2,880,000 of these are needed a year, 144 to a stack, for the stator of an 8-pole servo motor that gives 23.3 N m at peak and turns at up to 3,000 rpm. Origin on the axis, angles from +x, mm.
- Frame: aluminium, bore 120 H7. It must grip the stack by shrinkage alone, up to 107 °C.
- Rotor: 78 across, including its band.
- Winding: twelve coils, each round one tooth, 140 turns of 0.6 wire, laid by a needle through the slot's mouth. Paper 0.25 thick lines the slots.
- Frame's guide pin: 4 across, at 285°, inner end at radius 57.9.
- End insulators: pegs 2.2 across at radius 56.5, at 45°, 165°, 195° and 315°.

At 3,000 rpm eight poles make the flux alternate at 200 Hz, so the sheet is thin: 0.35 mm M270-35A, stamped in a progressive die.

The outside is 120.22 mm. Between 20 and 107 °C the aluminium outgrows the steel by about 0.12 mm. The outside is therefore held to ±0.055 mm, which keeps at least 0.13 mm of interference when cold. The 79 mm bore clears the rotor by 0.5 mm.

Each tooth is 10 mm wide with parallel flanks. The slot's flat floor at radius 53 leaves a yoke of 7.1 mm. Neighbouring teeth are 120 electrical degrees apart, so the yoke's flux peaks at 1/√3, or 58%, of a tooth's. It therefore runs at about 81% of the tooth's density, and at 87% by the ends of the flat floor, where it narrows to 6.65 mm. The 3.2 mm mouth lets the needle in.

Teeth are centred on 15° and every 30° from there. This puts the 2.5 mm peg holes and the pin's notch, 4.2 mm wide, behind teeth, where the iron is deepest.

The model, in CadQuery:

```python
"""Stator lamination."""

import math
import cadquery as cq

STATOR_D, STATOR_BORE = 120, 79
STATOR_SHRINK = 0.22  # the aluminium frame still grips when the motor is hot
STATOR_PIN = (4, 6)
STATOR_PIN_ANGLE = 285
STATOR_PIN_R = 57.9
STATOR_SHEET = 0.35
SLOTS = 12
HALF_SLOT = 180 / SLOTS
TOOTH_W, SLOT_FROM, SLOT_TO, SLOT_MOUTH, SLOT_CORNER = 10, 41.5, 53, 3.2, 0.75
YOKE_T = 7  # the back iron behind each slot
SLOT_FLOOR = STATOR_D / 2 - YOKE_T
PEG_R = 56.5
PEG_HOLE = 2.5
PEG_ANGLES = (45, 165, 195, 315)


def turned(point, angle):
    c, s = math.cos(math.radians(angle)), math.sin(math.radians(angle))
    return (point[0] * c - point[1] * s, point[0] * s + point[1] * c)


def around(radius, angles):
    return [turned((radius, 0), angle) for angle in angles]


def slot_wall():
    """The wall of a slot that lies along +x, from one tooth's tip round to the other's; the teeth have parallel flanks, and the floor is flat."""
    c, s = math.cos(math.radians(HALF_SLOT)), math.sin(math.radians(HALF_SLOT))
    low, high, floor, flank = SLOT_FROM, SLOT_TO, SLOT_FLOOR, TOOTH_W / 2
    side = [turned(p, -HALF_SLOT) for p in ((low, (low * s - SLOT_MOUTH / 2) / c), (low, flank), (high, flank), (high, (floor - high * c) / s))]
    return [*side, *[(x, -y) for x, y in reversed(side)]]


def slot_outline():
    return [(STATOR_BORE / 2 - 2, -SLOT_MOUTH / 2), *slot_wall(), (STATOR_BORE / 2 - 2, SLOT_MOUTH / 2)]


def pin_notch(angle=STATOR_PIN_ANGLE, play=0.1):
    half, floor, out = STATOR_PIN[0] / 2 + play, STATOR_PIN_R - 0.4, STATOR_D / 2 + 0.5
    return (
        cq.Workplane("XY")
        .center((floor + out) / 2, 0)
        .rect(out - floor, 2 * half)
        .extrude(STATOR_SHEET)
        .edges("|Z and <X")
        .fillet(0.3)
        .rotate((0, 0, 0), (0, 0, 1), angle)
    )


# every corner is rounded but those of the mouth
slot = (
    cq.Workplane("XY")
    .polyline(slot_outline())
    .close()
    .extrude(STATOR_SHEET)
    .edges("|Z")
    .filter(lambda e: abs(e.Center().y) > SLOT_MOUTH)
    .fillet(SLOT_CORNER)
)

lamination = (
    cq.Workplane("XY")
    .circle((STATOR_D + STATOR_SHRINK) / 2)
    .circle(STATOR_BORE / 2)
    .pushPoints(around(PEG_R, PEG_ANGLES))
    .circle(PEG_HOLE / 2)
    .extrude(STATOR_SHEET)
)
for i in range(SLOTS):
    lamination = lamination.cut(slot.rotate((0, 0, 0), (0, 0, 1), i * 360 / SLOTS))

result = lamination.cut(pin_notch())
```
